The lower end of a stepper's oil damper needs a closure that also carries its mounting eye. Heights are from the eye's centre.

- Eye: a steel tube, 25 mm across and 17.5 mm wide, lying crosswise. It swings between two lugs with round ends of 11 mm radius.
- Body: a steel tube with a 33 mm bore, whose end lies at 18.5 mm.
- Above: a foot valve with a flat underside, 32.7 mm across, at 21.5 mm. Its four 2.5 mm ports lie on a 14.4 mm circle. Four rim notches, which reach in to 13.65 mm radius, lie between them. Oil must flow from notches to ports at any angle.
- The valve and the parts above it must end up clamped, though their total height varies with tolerances.
- Thrust along the damper: up to 2.4 kN. No oil may leak.
- 100,000 a year.

The varying stack decides the shape: a plug without a shoulder. It is pushed up the body tube until it clamps the parts inside, and is welded there. The disc is 32.9 mm across, 0.05 mm clear of the bore all round, and 4.5 mm thick. About 3 mm of it sits in the tube and 1.5 mm stays outside for a lap weld, so it can sit a little higher or lower.

A ring channel, 2 mm deep, runs from about 5 to 15 mm radius in the top. It lies under both the notches and the ports, so the valve needs no alignment. The rim and a 10 mm boss in the middle support the valve.

Below, a stub tapers from 16 to 14 mm across and ends flat at 12.5 mm, on the eye's crown, where the eye is projection welded. It keeps the wide disc at 17 mm, 6 mm clear of the lugs.

C10C steel is cold headed in two blows. The round, stepped shape has no undercuts, and most edges are rounded to 0.5 mm.

The part in FreeCAD (millimetres):

```python
"""Damper base. A plug with no shoulder: it is pushed into the outer tube until it clamps the parts inside. A ring channel leads oil to the foot valve's ports."""

import FreeCAD as App
import Part
from FreeCAD import Vector

EYE_D = 25
BASE_Z = 17
BASE_D = 32.9
BASE_TOP = 21.5

r, channel = BASE_D / 2, BASE_TOP - 2


def circles(shape, radii):
    return [
        e for e in shape.Edges
        if isinstance(e.Curve, Part.Circle) and round(e.Curve.Radius, 3) in radii
    ]


points = [
    (0, EYE_D / 2), (7, EYE_D / 2), (8, BASE_Z), (r, BASE_Z), (r, BASE_TOP),
    (15, BASE_TOP), (14.5, channel), (5.5, channel), (5, BASE_TOP), (0, BASE_TOP),
]
profile = Part.makePolygon([Vector(x, 0, z) for x, z in points + points[:1]])
body = Part.Face(profile).revolve(Vector(0, 0, 0), Vector(0, 0, 1), 360)

# the neck's root, then the rims and the channel's floor
body = body.makeFillet(1, circles(body, (8,)))
result = body.makeFillet(0.5, circles(body, (5.5, 7, 14.5, r)))

Part.show(result)
```
